This part joins a hollow steel handle to the side of an aluminium pan. Heights are from the hob, radii from the pan's axis.

The pan's outer wall has a radius of 103.5 mm and is straight from 26.4 to 54 mm up. Below that it curves away; above it a lip juts out to 108 mm. The wall has two 5.2 mm holes for 5 mm rivets, 40.5 mm up and 11.5° to each side of the handle. The rivets' tails are formed on your side and are 8.8 mm across.

The handle's root is about 25 mm wide and 18 mm deep, centred about 44 mm up. It will be cut to fit your outer face and joined to it all round, watertight.

Worst load: 100 N down on the handle, 212 mm from the axis. The wall reaches about 100 °C, and the pan is washed and soaked. We need 50,000 a year.

The load puts 10.9 N m on the wall. The plate's lower edge bears on the wall and the rivets pull, so height is worth having: 27 mm nearly fills the straight wall and puts the edge 13.5 mm below the rivets. They share 807 N, about 404 N each.

That pull bends the plate beside the handle, 8.7 mm from each rivet. At 3 mm thick the stress is about 87 MPa; at 2 mm it would be about 195, close to the yield of stainless 304. So it is 3 mm of 304, which also welds to the steel handle and stands soaking.

The plate is 62 mm wide, which leaves two rivet diameters from each hole's centre to the end. The tails clear the handle's side by about 4 mm, room to form them.

It is blanked with 10 mm corners, curved to the wall's radius and pierced, then welded to the handle and polished with it.

The model, in CadQuery:

```python
"""Bracket."""

import cadquery as cq

MOUTH_D, LIP_D, PAN_H, PAN_T = 202, 216, 59, 2.5
WALL_R = MOUTH_D / 2 + PAN_T
BRACKET_W, BRACKET_H, BRACKET_T, BRACKET_CORNER = 62, 27, 3, 10
BRACKET_Z = 40.5
RIVET_HOLE = 5.2
RIVET_SPREAD = 11.5
RIVET_GRIP = PAN_T + BRACKET_T + 0.1


def rivet_places():
    """On the bracket's outer face, z pointing out of the pan."""
    return [
        cq.Location((0, 0, 0), (0, 0, 1), side * RIVET_SPREAD)
        * cq.Location((WALL_R + BRACKET_T, 0, BRACKET_Z), (0, 1, 0), 90)
        for side in (-1, 1)
    ]


wall = cq.Workplane("XY").circle(WALL_R + BRACKET_T).circle(WALL_R).extrude(PAN_H)

bracket = (
    cq.Workplane("YZ", origin=(0, 0, BRACKET_Z))
    .rect(BRACKET_W, BRACKET_H)
    .extrude(LIP_D / 2)
    .edges("|X")
    .fillet(BRACKET_CORNER)
    .intersect(wall)
)

for place in rivet_places():
    hole = cq.Workplane(cq.Plane(place)).circle(RIVET_HOLE / 2).extrude(1.5 * RIVET_GRIP, both=True)
    bracket = bracket.cut(hole)

result = bracket
```
